Closing the rod end of a mini bike pump's 22 mm barrel, this part guides the 8 mm rod, lets outside air in behind the piston and stops the rod at full stroke. From its outer face the barrel starts at 7 mm, with a 19.4 mm seat 1.4 mm deep, an 18.2 mm bore, and a groove 19.3 mm across from 11.8 to 13.8 mm; the folded handle has a rib at 2.8 to 4.5 mm that reaches to 9.5 mm from the axis and must lock there. The rod is 132 mm long between handle neck and piston, carries a 3 mm rubber buffer, 13.6 mm across, and has to keep 125 mm of stroke; expect a 150 N pull from the buffer, about 280 N sideways from the rod, wet weather, and 200,000 a year fitted by hand press, never to be removed.

The stroke leaves 132 − 125 − 3 = 4 mm for the guide, so that is its length, with an 8.24 mm bore. Acetal runs well on the rod and springs well enough for a snap fit. It is moulded, with cores for the bore and the slits.

Side load and pull take separate paths. An unslit pilot, 19.3 mm across and 1.2 mm long, sits in the barrel's seat and takes the sideways push. Behind it six fingers, about 1.2 mm thick, end in barbs 19.1 mm across that catch by 0.45 mm and hold the pull. Each finger spans 51° of a ring, so it bends as a deeper section than a flat strip: its outer face lies 0.88 mm from the neutral axis, and its inner corners 1.10 mm. Pressing them in strains them by 3 × 0.88 × 0.45 / 3.85² = 8.0% outside and 10% at the inner corners, over the 6% or so that acetal bears once, so as drawn they may crack or stay bent. Before the cap is made, it needs twelve slits instead of six, and barbs 18.9 mm across: the distances fall to 0.65 and 0.71 mm, the catch to 0.35 mm, and the strain to 4.6% and 5.0%. Those barbs bear the 150 N on about 14 mm², at 11 MPa, which acetal holds. The barbs stand 0.25 mm past the groove's wall, so they click in.

Three scallops of 1 mm radius in the guide's bore let air in. The groove for the handle's rib is 18.5 mm across and 3 mm wide.

The part in CadQuery (millimetres):

```python
"""End cap."""

import cadquery as cq

BARREL_D = 22
BORE = 18.2
CATCH_Z = 4.8
CAP_MOUTH = 19.4
PILOT_D, PILOT_L = CAP_MOUTH - 0.1, 1.2  # the cap's unslit pilot takes the rod's side load off its fingers
ROD_D = 8
CAP_L, GROOVE_D, GROOVE_Z, GROOVE_W = 7, 18.5, 2, 3
CAP_SPIGOT = 6.8
GUIDE_L = 4
FINGERS, FINGER_T, BARB = 6, 1.2, 0.5  # the spigot is slit, and snaps into the barrel
BARB_ROOM = 0.25  # between the barbs and the groove's wall, with the cap seated


def turned(*points):
    """A profile of (radius, z), revolved about Z."""
    return cq.Workplane("XZ").polyline(points).close().revolve(360, (0, 0), (0, 1))


def cap_slits():
    return (
        cq.Workplane("XY", origin=(0, 0, CAP_L + PILOT_L))
        .polarArray(BORE / 2, 0, 360, FINGERS)
        .rect(5, 1.3)
        .extrude(CAP_SPIGOT - PILOT_L + 1, taper=-1)
    )


out, groove, guide, top = BARREL_D / 2, GROOVE_D / 2, ROD_D / 2 + 0.12, CAP_L + CAP_SPIGOT
spigot, barb = BORE / 2 - 0.05, CAP_L + CATCH_Z + BARB_ROOM
cap = turned(
    (guide, 0), (out - 0.3, 0), (out, 0.3), (out, GROOVE_Z), (groove, GROOVE_Z), (groove, GROOVE_Z + GROOVE_W),
    (out, GROOVE_Z + GROOVE_W), (out, CAP_L), (PILOT_D / 2, CAP_L), (PILOT_D / 2, CAP_L + PILOT_L), (spigot, CAP_L + PILOT_L),
    (spigot, barb), (spigot + BARB, barb), (spigot + BARB, barb + 0.5),
    (spigot - 0.15, top), (spigot - FINGER_T + 0.05, top), (spigot - FINGER_T - 0.1, GUIDE_L), (guide, GUIDE_L),
)
cap = cap.cut(cap_slits())
vents = cq.Workplane("XY").polarArray(guide, 90, 360, 3).circle(1).extrude(GUIDE_L)  # intake vents
cap = cap.cut(vents)

result = cap
```
